- Holds one optical sensor that looks for steps under the nose of a driverless floor scrubber.
- Datum: middle of a slot, 24.25 × 5.01 mm, in the 4.76 mm mild steel chassis plate, at the plate's underside. The slot's long side lies across the robot.
- Sensor seat: centre 110 mm below the datum and 13 mm behind it, facing forward and down, 55 degrees off plumb.
- Sensor: M18 × 1 barrel, 25 g, with a 24 mm ring nut behind the seat.
- The floor is 330 mm away along the beam, or 450 at the head of an 8 degree ramp, where the robot must not stop. The sensor trips at 490. The aim must survive knocks and years of vibration.
- Splashed with water and detergent.
- 450 a year.

Aim is the whole job. The head of a ramp is the tight case, with 490 - 450 = 40 mm between floor and trip. There the beam meets the floor at 55 + 8 = 63 degrees off square, and one degree of error moves the reading by 450 × tan 63° × 0.0175 = 15 mm. Bend and weld together may thus tilt the seat by 2 degrees. A fixed bracket will do if its angle is checked after welding, and an adjustable one could slip.

I cut it from 4.76 mm S235, the chassis plate's own material, and bend it once by 35 degrees. A 24 mm tab fills the slot and sets the place before welding; it is 4 mm high, so it ends below the plate's top face. The bracket is powder-coated with the chassis.

It is 36 mm wide, which leaves 6 mm beside the ring nut. The 18.5 mm hole lies 26 mm from the bend, so the nut sits on flat metal. The hole is drilled after bending, so that its place is taken from the finished angle.

CAD program (CadQuery, mm):

```python
"""Drop bracket. Hangs from a slot in the chassis and aims a drop sensor. Its origin is at its bend."""

import math

import cadquery as cq

SIDES = (1, -1)  # the robot's left, then its right
PLATE = 4.76
SONAR_HOLE = 18.5
DROP_Z = 190
DROP_TILT = 55
DROP_WIDE, DROP_SEAT = 36, 26  # the bracket's width, and from its bend to the sensor
CHASSIS_Z = 305
UNDER = CHASSIS_Z - PLATE
TAB_LONG = 24
TAB_HIGH = 4

BEND_RADIUS = 1.25 * PLATE  # inside radii are 1.25 thicknesses

half = PLATE / 2
cos, sin = math.cos(math.radians(DROP_TILT)), math.sin(math.radians(DROP_TILT))
DROP_BEND_Z = DROP_Z + DROP_SEAT * sin + half * cos

top = UNDER - DROP_BEND_Z
reach = DROP_SEAT + DROP_WIDE / 2
toe = (reach * cos, -reach * sin)
miter = half * math.tan(math.radians(90 - DROP_TILT) / 2)

# The bent sheet, with its section in YZ
bracket = (
    cq.Workplane("YZ")
    .polyline(
        [
            (-half, top + TAB_HIGH),
            (half, top + TAB_HIGH),
            (half, miter),
            (toe[0] + half * sin, toe[1] + half * cos),
            (toe[0] - half * sin, toe[1] - half * cos),
            (-half, -miter),
        ]
    )
    .close()
    .extrude(DROP_WIDE / 2, both=True)
    .edges(cq.selectors.NearestToPointSelector((0, half, miter)))
    .fillet(BEND_RADIUS)
    .edges(cq.selectors.NearestToPointSelector((0, -half, -miter)))
    .fillet(BEND_RADIUS + PLATE)
)

# The tab that stands in the chassis slot
shoulders = (
    cq.Workplane("XY", origin=(0, 0, top))
    .pushPoints([(side * (TAB_LONG + DROP_WIDE) / 2, 0) for side in SIDES])
    .box(DROP_WIDE, 2 * PLATE, 2 * TAB_HIGH, centered=(True, True, False))
)

# The sensor's hole, square to the tilted leg
seat = cq.Plane(
    origin=(0, DROP_SEAT * cos, -DROP_SEAT * sin),
    xDir=(1, 0, 0),
    normal=(0, sin, cos),
)
sonar_hole = cq.Workplane(seat).circle(SONAR_HOLE / 2).extrude(PLATE, both=True)

result = bracket.cut(shoulders).cut(sonar_hole)
```
